- Falls behind a trap's shut door and props it against a push from inside. The user turns it up from outside the trap.
- Datum: pivot axis, at the midline.
- It pivots in 3.7 mm holes in two fixed rails, whose inner faces are at ±87.3 mm and outer faces at ±91.9 mm.
- The shut door is 161 mm wide, with its outer face 112.6 mm from the pivot axis. Two hooks on it, each 19 mm wide and centred at ±41 mm, stop a bar whose near side is 2.9 mm off the face.
- The raised door swings up through the pivot axis.
- Worst push: 180 N toward the pivots, taken near the ends of the bar.
- Rain and mud.
- Two per trap, 60,000 a year.

With 90 N on each side, acting about 27 mm inside the rail, the bar sees 2.4 N m, or some 900 MPa in 3 mm wire. That calls for spring steel. So does fitting: the rails are already fixed, so the bail is formed with straight ends, squeezed in by about 22 mm, and only then are its ends bent into finger cranks outside the rails. It is made on a wire former, from spring wire that is already zinc coated. Plating it after forming could charge wire this hard with hydrogen, and it might then crack under load or as its ends are bent. Only the cut ends stay bare.

The legs are 108.3 mm long, which puts the bar under the door's hooks. For the first 32 mm they stay 83.2 mm from the midline, so the raised door passes between them with 1.2 mm each side. They then close in to 66 mm, so that the bar's ends land on the door.

The model, in CadQuery:

```python
"""Lock bail."""

from math import cos, radians, sin
import cadquery as cq

WIRE_CHAMFER = 0.4
BAIL_D = 3
BAIL_R = 4.5
BAIL_L = 108.3
BAIL_TOP, BAIL_FOOT, BAIL_KNEE, CRANK_Y, CRANK_L, CRANK_BEND = 83.2, 66, 32, 95, 15, 52


def mirrored(points):
    """A wire's corners on one side of the XZ plane, and back on the other."""
    return points + [(x, -y, z) for x, y, z in reversed(points)]


BAIL_LEG = [(0, -BAIL_TOP, 0), (BAIL_KNEE, -BAIL_TOP, 0), (BAIL_L, -BAIL_FOOT, 0)]
BAIL = mirrored([(CRANK_L * sin(radians(CRANK_BEND)), -CRANK_Y - CRANK_L * cos(radians(CRANK_BEND)), 0), (0, -CRANK_Y, 0)] + BAIL_LEG)

path = cq.Wire.makePolygon([cq.Vector(*p) for p in BAIL]).fillet(BAIL_R)
start = cq.Plane(origin=BAIL[0], normal=cq.Vector(*BAIL[1]) - cq.Vector(*BAIL[0]))

wire = (
    cq.Workplane(start)
    .circle(BAIL_D / 2)
    .sweep(path)
    .faces("%PLANE")
    .edges()
    .chamfer(WIRE_CHAMFER)
)

result = wire
```
